A leak under the pumps of a water cabinet has to be caught until a sensor stops the system; hold at least 2 L. The tray lies on a flat steel floor. Datum: cabinet centre, x forward, heights from that floor.

The bay is bounded by walls at x -283 and x 190, a partition at y 0 and a door return at y -235. In the rear outer corner a caster's washer, 30 mm across, sits at (-245, -210) with its nut on top. A wall flange also reaches forward to x -265 at y -160 to -162.

Two pumps stand inside on eight rubber mounts, 15 mm across and 20 mm high, at x -178, -82, -58 and 38, each at y -170 and -90. Their M4 studs are 6 mm long and need 4 mm in the steel below. A stick-on sensor, 30 mm across, needs a flat place at (-215, -40). The water is at 5 to 45 °C. Quantity: 400 a year.

Two litres over this bay need only a shallow tray. At 463 x 228 mm and 25 mm high it holds about 2.2 L: 98,000 mm² x 23 mm, less the mounts.

Vacuum-formed ABS suits 400 a year, since one simple tool makes it. The walls lean 3° to release, and the bottom edge is rounded 6 mm so that the sheet doesn't thin out there.

The floor is 2 mm thick, which leaves the studs their 4 mm in the steel. Eight 4.5 mm holes pass them, and the 15 mm mounts cover and shut the holes.

The rear outer corner is cut off by 90 mm each way. That leaves 11 mm to the caster's washer and 5 mm to the wall flange. A square corner would foul both. The rest of the floor is flat, so the sensor can be stuck where it is wanted.

The model, in FreeCAD:

```python
"""Pump pan."""

import FreeCAD as App
import Part
from FreeCAD import Vector
from math import cos, radians, sin, tan

PAN_X, PAN_Y, PAN_H, PAN_T, PAN_CORNER = (-278, 185), (-230, -2), 25, 2, 90  # limits of the rim, height, wall, cut corner
CAP_DRAFT = 3
PUMP_X = (-10, -130)
PUMP_Y = -205
PUMP_SCREWS = [(x, y) for x in (-48, 48) for y in (35, 115)]
MOUNTS = [(x + u, PUMP_Y + v) for x in PUMP_X for u, v in PUMP_SCREWS]
Z = Vector(0, 0, 1)


def holes(d, points, deep=4):
    return [Part.makeCylinder(d / 2, 2 * deep, Vector(x, y, -deep)) for x, y in points]


def outline(inset, z, radius=12):
    """The pan's rounded outline at height z, moved in by inset."""
    (x0, x1), (y0, y1) = PAN_X, PAN_Y
    # each corner with the directions its arc starts and ends at
    corners = [
        (x0, y1, 90, 180),
        (x0, y0 + PAN_CORNER, 180, 225),
        (x0 + PAN_CORNER, y0, 225, 270),
        (x1, y0, 270, 360),
        (x1, y1, 0, 90),
    ]
    arcs = []
    for x, y, start, end in corners:
        middle = radians((start + end) / 2)
        reach = radius / cos(radians((end - start) / 2))
        centre = Vector(x - reach * cos(middle), y - reach * sin(middle), z)
        arcs.append(Part.makeCircle(radius - inset, centre, Z, start, end))
    edges = []
    for arc, following in zip(arcs, arcs[1:] + arcs[:1]):
        edges += [arc, Part.makeLine(arc.Vertexes[-1].Point, following.Vertexes[0].Point)]
    return Part.Wire(edges)


def pan_body(inset):
    """The rear outer corner is cut off for the caster's nut."""
    draft = (PAN_H - inset) * tan(radians(CAP_DRAFT))
    body = Part.makeLoft([outline(inset + draft, inset), outline(inset, PAN_H)], True, True)
    bottom = [e for e in body.Edges if abs(e.CenterOfMass.z - inset) < 0.01]
    return body.makeFillet(6 - inset, bottom)


result = pan_body(0).cut([pan_body(PAN_T)] + holes(4.5, MOUNTS))
Part.show(result)
```
